This part carries the flux of a 60 Hz, 900 VA transformer through its coil and back round both sides. Take the flat joint face with the lower yoke as datum: that yoke is 133.2 mm wide and 68 mm deep. The coil slides over the middle of the part. Its bore is 45.3 x 69 mm, its sides reach 42.1 mm from the centre plane, and it is 65.6 mm tall with its end liners. Two M5 screws run through the depth, 55.5 mm either side of centre and 77.7 mm above the datum, in washers with a 6.3 mm shoulder.

Peak flux is 4.03 mWb, to be carried at no more than 1.4 T with low loss. In transport a 240 N load acts along the 68 mm depth. There is 100 mm of height above the datum. We need 5,000 a year, and we own the standard lamination dies.

Alternating flux calls for thin coated sheets, so I stamp 0.35 mm M270-35A and stack it to 68 mm. The centre leg is 44.4 mm wide. At a stacking factor of 0.96 its net area is 2,898 mm², and 4.03 mWb gives 1.39 T. The flux splits in two above the coil, so the yoke and outer legs need only half that width, 22.2 mm.

The windows are 22.2 x 66.6 mm. They leave 2.3 mm beside the coil and 1 mm over its height, so the leg ends can close on the lower yoke. Two E sheets punched face to face drop strips of 133.2 x 22.2 mm, which make that yoke without scrap.

The 6.5 mm screw holes sit in the middle of the corners, with 7.85 mm of steel to the nearest edge. The outer legs are TIG-welded to the lower yoke. The bead is sunk 0.4 mm into each side at the joint.

The part in CadQuery (millimetres):

```python
"""E stack."""

import cadquery as cq

TONGUE = 44.4
LEG = TONGUE / 2  # outer legs, yokes and the windows' width
CORE_W = 3 * TONGUE
WINDOW_H = 1.5 * TONGUE
STACK = 68  # gauged under pressure, to half a sheet
BEAD_R, BEAD_SINK = 8, 0.4
BEAD_PITCH = CORE_W + 2 * (BEAD_R - BEAD_SINK)  # between the two flutes' centres
CORE_Z = 5  # the feet hold the core off the panel
JOINT_Z = CORE_Z + LEG
CORE_TOP = JOINT_Z + WINDOW_H + LEG
HOLE_D = 6.5  # takes a fibre washer's shoulder, and leaves air round the M5 shank
HOLE_PITCH = CORE_W - LEG
UPPER_HOLE_Z = CORE_TOP - LEG / 2

windows = (
    cq.Workplane("YZ")
    .center(0, WINDOW_H / 2)
    .rarray(TONGUE + LEG, 1, 2, 1)
    .rect(LEG, WINDOW_H)
    .extrude(STACK / 2, both=True)
)
holes = (
    cq.Workplane("YZ")
    .center(0, UPPER_HOLE_Z - JOINT_Z)
    .rarray(HOLE_PITCH, 1, 2, 1)
    .circle(HOLE_D / 2)
    .extrude(STACK / 2, both=True)
)
flutes = (
    cq.Workplane("YZ")
    .rarray(BEAD_PITCH, 1, 2, 1)
    .circle(BEAD_R)
    .extrude(STACK / 2, both=True)
)

result = (
    cq.Workplane("YZ")
    .box(CORE_W, WINDOW_H + LEG, STACK, centered=(True, False, True))
    .cut(windows)
    .cut(holes)
    .cut(flutes)
)
```
